This is the load-bearing roof of a lift-off dome over a tractor's engine, with a satellite antenna underneath that must see the sky. Start from the middle of the rear edge. In plan the dome's wall is 600 mm wide there, widens by 2.7° on each side, and ends in a half round of 333 mm radius centred 715 mm ahead. Its top edge rises 6.2° toward the front. The antenna is 76 mm across; its axis stands 775 mm ahead, and its top is 4 mm below the plane of the wall's top edge. A 2 mm plastic skin covers the roof, on 25 mm wide tape round the rim and across at 260, 520 and 955 mm up the slope. Branches strike it. Twenty are made each year.

The roof has to stiffen the wall, so I make it of 1.9 mm DC01 and weld it on. Steel blocks satellite signals, so it needs an opening, which the plastic skin then covers.

A flat blank lies on a sloping wall, so its length is the plan length divided by cos 6.2°: 1,054 mm instead of 1,048. Without that stretch it would end short at the nose.

The opening is 300 mm across, centred over the antenna at 780 mm up the slope. From the antenna's top, the line to the opening's front edge rises only about 9°, so nearly the whole sky is free. A larger hole would soon meet the tape: its front edge already lies 13 mm from the strip at 955 mm.

The blank is laser cut with no bends, so the rim and the opening come from one program.

The model, in CadQuery:

```python
"""Dome top, drawn flat about z = 0. The middle of its rear edge lies at (0, -620), and the nose points to -Y."""

from math import cos, radians, sin, tan
import cadquery as cq

SKIN = 1.9
SEAM_Y = -620
SEAM_HALF = 300
NOSE_TAPER = 2.7
ROOF_SLOPE = 6.2
DOME_Y = -1335
ANTENNA = (-1395, 1368)
ANTENNA_WINDOW = 300


def polar(centre, radius, angle):
    return centre[0] + radius * cos(radians(angle)), centre[1] + radius * sin(radians(angle))


def nose_half(y):
    return SEAM_HALF + (SEAM_Y - y) * tan(radians(NOSE_TAPER))


DOME_R = nose_half(DOME_Y) * cos(radians(NOSE_TAPER))
ROOF_STRETCH = 1 / cos(radians(ROOF_SLOPE))


def stretched(x, y):
    return x, SEAM_Y + (y - SEAM_Y) * ROOF_STRETCH


def make_dome_top():
    """The dome from above: a round front, and sides that widen toward it."""
    right, nose, left = [
        stretched(*polar((0, DOME_Y), DOME_R, angle)) for angle in (NOSE_TAPER, -90, 180 - NOSE_TAPER)
    ]
    return (
        cq.Workplane("XY")
        .moveTo(SEAM_HALF, SEAM_Y)
        .lineTo(*right)
        .threePointArc(nose, left)
        .lineTo(-SEAM_HALF, SEAM_Y)
        .close()
        .moveTo(*stretched(0, ANTENNA[0]))
        .circle(ANTENNA_WINDOW / 2)  # over the antenna
        .extrude(SKIN / 2, both=True)
    )


result = make_dome_top()
```
